The right-hand main post of a stair climber's load frame. Heights are from the floor, depths forward of the wheel axle, widths from the truck's middle.

- Side faces at 180 (strut pivot) and 200 (platform bracket). Depth available: 2 to 45, with the load plate on the 45 plane.
- Joins an axle lug at height 190 to 232 and a 20 mm rear bar at 1,104.
- Takes, from side to side: a 10 mm tube at depth 15, height 545; 18 mm bushes at depth 19, heights 815 and 860; a 6 mm pin at depth 19, height 838.
- Rear face: M4 threads at 900 and 1,040, M5 at 741 and 768.
- A 2.5 mm lead enters the outer face at 245 and leaves the inner face at 960, in grommets for 12 mm holes.
- 200 N rearward, half of a pull on the middle of the handle, acting at height 1,724.
- Used in rain. 300 a year.

The post has to carry bending and hide a lead, so a closed tube does both. The side faces fix a width of 20 mm, and 40 mm of the 43 mm depth is used. I choose 40 x 20 x 2 mm S355 tube, sawn to 925 mm and drilled in a jig.

The worst section is at the 10 mm cross tube: 200 N x 1.18 m = 236 N m. With the holes taken out, that gives about 145 MPa against 355.

The bush and cross-tube holes pass through both side walls and are chamfered outside, so that the welds can be dressed flush. The lead's 12 mm holes pierce one wall each. Threads in a 2 mm wall would be too short, so the rear face has 6 and 7 mm holes for blind rivet nuts. The 7 mm ones are countersunk, so that the part screwed on there sits flat.

The part in FreeCAD (millimetres):

```python
"""Right upright. Its origin lies in the middle of its foot: 190 above the floor, 25 forward of the wheel axle and 190 from the truck's middle. x points outward, y forward and z up."""

import FreeCAD as App
import Part
from FreeCAD import Vector

SIDES = (1, -1)
RIVET_NUT = {4: (6, 9, 10), 5: (7, 10, 12)}  # hole, head, length
TUBE_W, TUBE_D, TUBE_WALL, TUBE_R = 20, 40, 2, 3
REAR_Y = 5
UPRIGHT_Y = REAR_Y + TUBE_D / 2
FOOT_Z, TOP_Z = 190, 1115
MOTOR_PORT_D, MOTOR_PORT_Z, LEAD_PORT_D, LEAD_PORT_Z = 25, 252, 12, 245
BOX_PORT_Z = 960  # cable ways from the uprights into the control box
TILT_AT = (19, 815)
TILT_INDEX = 45
TILT_STOP = 23
TILT_STOP_D = 6
TILT_BUSH_D = 18
STAY_PIN = (15, 545)
CRUSH_D = 10
KEEPER_SCREW_Z = (741, 768)
BOX_SCREW_Z = (900, 1040)

INDEX_AT, TILT_STOP_AT = ((TILT_AT[0], TILT_AT[1] + r) for r in (TILT_INDEX, TILT_STOP))


def drilled(at, way, d, depth, sink=0):
    """The room of a hole through a wall, with its countersink."""
    at, way = Vector(*at), Vector(*way)
    if not sink:
        return Part.makeCylinder(d / 2, depth, at, way)
    sink_depth = (sink - d) / 2
    cone = Part.makeCone(sink / 2, d / 2, sink_depth, at, way)
    return cone.fuse(Part.makeCylinder(d / 2, depth - sink_depth, at + way * sink_depth, way))


def rounded_bar(w, h, length, r):
    """A bar centred on the Z axis, with its long edges rounded."""
    bar = Part.makeBox(w, h, length, Vector(-w / 2, -h / 2, 0))
    return bar.makeFillet(r, [e for e in bar.Edges if e.BoundBox.ZLength > length / 2])


def box_tube(w, h, wall, length, r=TUBE_R):
    outside = rounded_bar(w, h, length, r)
    return outside.cut(rounded_bar(w - 2 * wall, h - 2 * wall, length, r - wall))


def upright_holes(side):
    """The holes of an upright, each through one wall: place, direction, size and countersink."""
    rear, stay = (0, 1, 0), STAY_PIN[0] - UPRIGHT_Y
    holes = [((0, -TUBE_D / 2, z), rear, RIVET_NUT[4][0], 0) for z in BOX_SCREW_Z]
    holes += [((s * TUBE_W / 2, stay, STAY_PIN[1]), (-s, 0, 0), CRUSH_D + 0.2, CRUSH_D + 3) for s in SIDES]  # chamfered for a weld that is dressed flush
    for (y, z), d, sink in (*[(at, TILT_BUSH_D + 0.25, TILT_BUSH_D + 3) for at in (TILT_AT, INDEX_AT)], (TILT_STOP_AT, TILT_STOP_D, 0)):
        holes += [((s * TUBE_W / 2, y - UPRIGHT_Y, z), (-s, 0, 0), d, sink) for s in SIDES]
    if side > 0:
        holes += [((0, -TUBE_D / 2, z), rear, *RIVET_NUT[5][:2]) for z in KEEPER_SCREW_Z]
        holes += [((s * TUBE_W / 2, 0, z), (-s, 0, 0), LEAD_PORT_D, 0) for s, z in ((1, LEAD_PORT_Z), (-1, BOX_PORT_Z))]
    else:
        holes += [((TUBE_W / 2, 0, z), (-1, 0, 0), MOTOR_PORT_D, 0) for z in (MOTOR_PORT_Z, BOX_PORT_Z)]
    return [((x, y, z - FOOT_Z), *rest) for (x, y, z), *rest in holes]


side = 1

tube = box_tube(TUBE_W, TUBE_D, TUBE_WALL, TOP_Z - FOOT_Z)
for at, way, d, sink in upright_holes(side):
    tube = tube.cut(drilled(at, way, d, 2 * TUBE_WALL, sink))

result = tube
Part.show(result)
```
